- Carries a suction nozzle down to a circuit board and brings vacuum to it.
- Datum: its lower end, z = 0, in the raised position. Stroke 35 mm down.
- Slides in a bronze sleeve of 8.00 mm bore, at z = 22 to 87.
- A fixed dog, 2.5 mm across, stops it turning in the sleeve. It stands at z = 83 and reaches in to 3 mm from the axis. Torque 0.095 N m.
- Nozzle: 3.96 mm shank, 6 mm long, sealed by an O-ring of 4.3 mm outside diameter. Its flange meets the lower end.
- A lift plate with an 8.2 mm hole lies at z = 201 to 206. Set collars of 8 mm bore sit at z = 170 to 178 and 206 to 214.
- Hose elbow on top: M5 thread, 4 mm long.
- 300 a year.

The spindle slides at every placement, so its surface should be hard and straight. Hollow shafting is sold hard, with the vacuum passage already in it. It is sawn to 215 mm and ground to 7.96 mm, which leaves 0.04 mm of play in the sleeve.

The 3.5 mm bore opens to a reamed 4 mm socket, 7 mm deep, for the nozzle. A bore that ran plain from end to end would be 0.46 mm too narrow for the nozzle's shank, and would leave the elbow without a thread. The socket's mouth is chamfered to 4.6 mm so that the O-ring enters uncut. At the top the bore is tapped M5, 5.5 mm deep.

The keyway is 40 mm long, 35 mm of stroke and 5 mm for the dog and some spare, and runs from z = 80.5 to 120.5. Its floor lies 2.8 mm from the axis: 0.2 mm clear of the dog, with 1.05 mm of wall left over the bore. At 2.54 mm wide it lets the spindle turn about 0.3 degrees either way. The steel is hard before machining, so the keyway is milled with carbide, and the socket and the thread are cut with carbide too.

The part in FreeCAD (millimetres):

```python
"""Spindle."""

import FreeCAD as App
import Part
from FreeCAD import Vector

BLOCK_Z = 1029
BLOCK_T = 18
BLOCK_TOP = BLOCK_Z + BLOCK_T
SHOULDER_T = 2
CRANK_Z = BLOCK_TOP + SHOULDER_T
CRANK_T = 8
Z_STROKE = 35
KEY_Z = CRANK_Z + CRANK_T / 2
KEYWAY_W = 2.54
KEYWAY_L = Z_STROKE + 5
KEYWAY_DEEP = 1.2
SOCKET_D, SOCKET_L = 4, 7  # reamed for the nozzle's shank
THREAD_D, THREAD_CORE, THREAD_L = 5, 4.2, 5.5  # M5, for the hose elbow
SOCKET_RUN, THREAD_RUN = 1, 2  # drilled on past the reamed length and the thread
SPINDLE_D, SPINDLE_PLAY, SPINDLE_BORE, SPINDLE_Z, SPINDLE_TOP = 8, 0.04, 3.5, 970, 1185
LEAD_IN, REAM_STOCK, POINT = 0.3, 0.2, 0.3  # chamfer on seats; left for the reamer; a drill's point over its diameter


def turned(profile):
    """A profile of (radius, z), revolved about z."""
    points = [Vector(x, 0, z) for x, z in profile]
    section = Part.Face(Part.makePolygon(points + points[:1]))
    return section.revolve(Vector(0, 0, 0), Vector(0, 0, 1), 360)


def slot(length, width, y, z):
    """An upright slot in the plane at y, centred on x = 0 and z."""
    w, h = width / 2, (length - width) / 2
    low, high = z - h, z + h
    return Part.Face(Part.Wire([
        Part.LineSegment(Vector(w, y, low), Vector(w, y, high)).toShape(),
        Part.Arc(Vector(w, y, high), Vector(0, y, high + w), Vector(-w, y, high)).toShape(),
        Part.LineSegment(Vector(-w, y, high), Vector(-w, y, low)).toShape(),
        Part.Arc(Vector(-w, y, low), Vector(0, y, low - w), Vector(w, y, low)).toShape(),
    ]))


r, bore, top = (SPINDLE_D - SPINDLE_PLAY) / 2, SPINDLE_BORE / 2, SPINDLE_TOP - SPINDLE_Z
spindle = turned([(bore, 0), (r - LEAD_IN, 0), (r, LEAD_IN), (r, top - LEAD_IN), (r - LEAD_IN, top), (bore, top)])
keyway = slot(KEYWAY_L, KEYWAY_W, KEYWAY_DEEP - SPINDLE_D / 2, KEY_Z + Z_STROKE / 2 - SPINDLE_Z)
spindle = spindle.cut(keyway.extrude(Vector(0, -KEYWAY_DEEP, 0)))
# the nozzle's socket, its mouth chamfered for the O-ring
socket, pilot, end = SOCKET_D / 2, (SOCKET_D - REAM_STOCK) / 2, SOCKET_L + SOCKET_RUN
spindle = spindle.cut(turned([(0, 0), (socket + LEAD_IN, 0), (socket, LEAD_IN), (socket, SOCKET_L), (pilot, SOCKET_L), (pilot, end), (0, end + 2 * POINT * pilot)]))
# the elbow's thread, drawn at its full diameter
thread, pilot, full = THREAD_D / 2, THREAD_CORE / 2, top - THREAD_L
spindle = spindle.cut(turned([(0, full - THREAD_RUN - 2 * POINT * pilot), (pilot, full - THREAD_RUN), (pilot, full), (thread, full), (thread, top), (0, top)]))

result = spindle
Part.show(result)
```
